A service opening 512 mm wide and 918 mm high in a cabinet's side wall needs a door, flush with the wall outside. From the opening's centre, with x toward the hinges, three hinge leaves take M4 screws at x = 240.5, at heights of -393, 0 and 393 mm, each with two screws 26 mm apart. Two M22 quarter-turn locks sit at x = -210, 250 mm above and below the centre. A snap-in pull needs a 34 × 96 mm cut-out at x = -185. Inside, a strip of soft foam 4 mm thick and 12 mm wide runs round the opening, with its free face 16 mm behind the wall's outer face. The hall is dusty and the cabinet is to reach IP54. Mechanics open the door for greasing and repairs, and 200 doors are needed a year.

A flat sheet this tall would bow between its two locks and leave the foam, so the door is a pan of 1.5 mm DC01 with all four edges folded in. Laser and press brake make it without tooling.

The pan measures 506 × 912 mm, which leaves a 3 mm gap all round. Its edges are 17.2 mm deep and so press 1.2 mm into the foam. Folds that stop where their bends end, with the corners left open and unwelded, would save work, but they would leave a slit in each corner, 1.5 × √2 = 2.1 mm wide and about 14 mm high, which leads past the foam into the cabinet. IP54 must keep out even a 1 mm wire. So the folds run 1.5 mm further at each end, from the bend up, their inner edges meet, and the corners are welded shut and ground flush before coating. They remain the seal's weakest points and have to be tested.

Six Ø5.4 mm holes take self-clinching M4 nuts for the hinges, since 1.5 mm cannot hold a thread. The locks have Ø22.5 mm holes. By these the door also hangs while it is powder-coated, since the locks cover their rims afterwards. Separate holes for the hooks, even of Ø3 mm, would lie inside the foam with nothing to close them, and so miss IP54.

The part in build123d (millimetres):

```python
"""Lift door."""

from types import SimpleNamespace as Sizes
from build123d import *

CLINCH = {4: Sizes(hole=5.4, d=7.9, h=2), 6: Sizes(hole=8.7, d=11, h=4)}  # self-clinching nuts
DOOR_W, DOOR_GAP, DOOR_T, DOOR_DEEP = 512, 3, 1.5, 17.2  # opening's width; the door is a pan
LIFT_DOOR = Sizes(x=61, z=750, h=918, side=-1, hinges=(-393, 0, 393), locks=(-250, 250))
LOCK_X = -210
LOCK_HOLE = 22.5  # the door also hangs by these while it is coated
PULL_X = -185
PULL_CUT = (34, 96)
HINGE_X = DOOR_W / 2 - DOOR_GAP / 2
HINGE_HOLES = (14, 13)


def fold(edge, outward, length, height, t, r):
    """A flange that rises from a sheet lying on z = 0; edge is the middle of its outer face, seen from above."""
    way = Vector(*outward)
    with BuildPart() as flange:
        with BuildSketch(Plane(Vector(*edge), x_dir=way, z_dir=way.cross(Vector(0, 0, 1)))):
            with Locations((-r - t, r + t)):
                Circle(r + t)
                Circle(r, mode=Mode.SUBTRACT)
                Rectangle(r + t, r + t, align=(Align.MIN, Align.MAX), mode=Mode.INTERSECT)
            with Locations((0, r + t)):
                Rectangle(t, height - r - t, align=(Align.MAX, Align.MIN))
        extrude(amount=length / 2, both=True)
    return flange.part


def mitred_fold(edge, outward, length):
    """A fold drawn out to the pan's corners, with its half of the welds that fill them.

    In the sheet it ends DOOR_T short of each corner, and its bend twice as far."""
    half, bend = length / 2, 2 * DOOR_T
    with BuildPart() as flange:
        add(fold(edge, outward, length, DOOR_DEEP, DOOR_T, DOOR_T))
        with BuildSketch(Plane((*edge, -DOOR_T), x_dir=(*outward, 0), z_dir=(0, 0, 1))):
            Polygon((bend, -half - bend), (bend, half + bend), (-2 * bend, half - 2 * bend), (-2 * bend, 2 * bend - half), align=None)
        extrude(amount=2 * DOOR_DEEP, mode=Mode.INTERSECT)
    return flange.part


def hinge_holes(d, side):
    return [(HINGE_X + side * HINGE_HOLES[0], y + k * HINGE_HOLES[1]) for y in d.hinges for k in (-1, 1)]


d = LIFT_DOOR

w, h, bend = DOOR_W - 2 * DOOR_GAP, d.h - 2 * DOOR_GAP, 2 * DOOR_T
with BuildPart() as pan:
    with BuildSketch():
        Rectangle(w - 2 * bend, h - 2 * bend)
        with Locations(*hinge_holes(d, -1)):
            Circle(CLINCH[4].hole / 2, mode=Mode.SUBTRACT)
        with Locations(*[(LOCK_X, y) for y in d.locks]):
            Circle(LOCK_HOLE / 2, mode=Mode.SUBTRACT)
        with Locations((PULL_X, 0)):
            Rectangle(*PULL_CUT, mode=Mode.SUBTRACT)
    extrude(amount=DOOR_T)
    for side in (-1, 1):  # the corners are welded shut and ground flush
        add(mitred_fold((side * w / 2, 0), (side, 0), h))
        add(mitred_fold((0, side * h / 2), (0, side), w))

result = pan.part
```
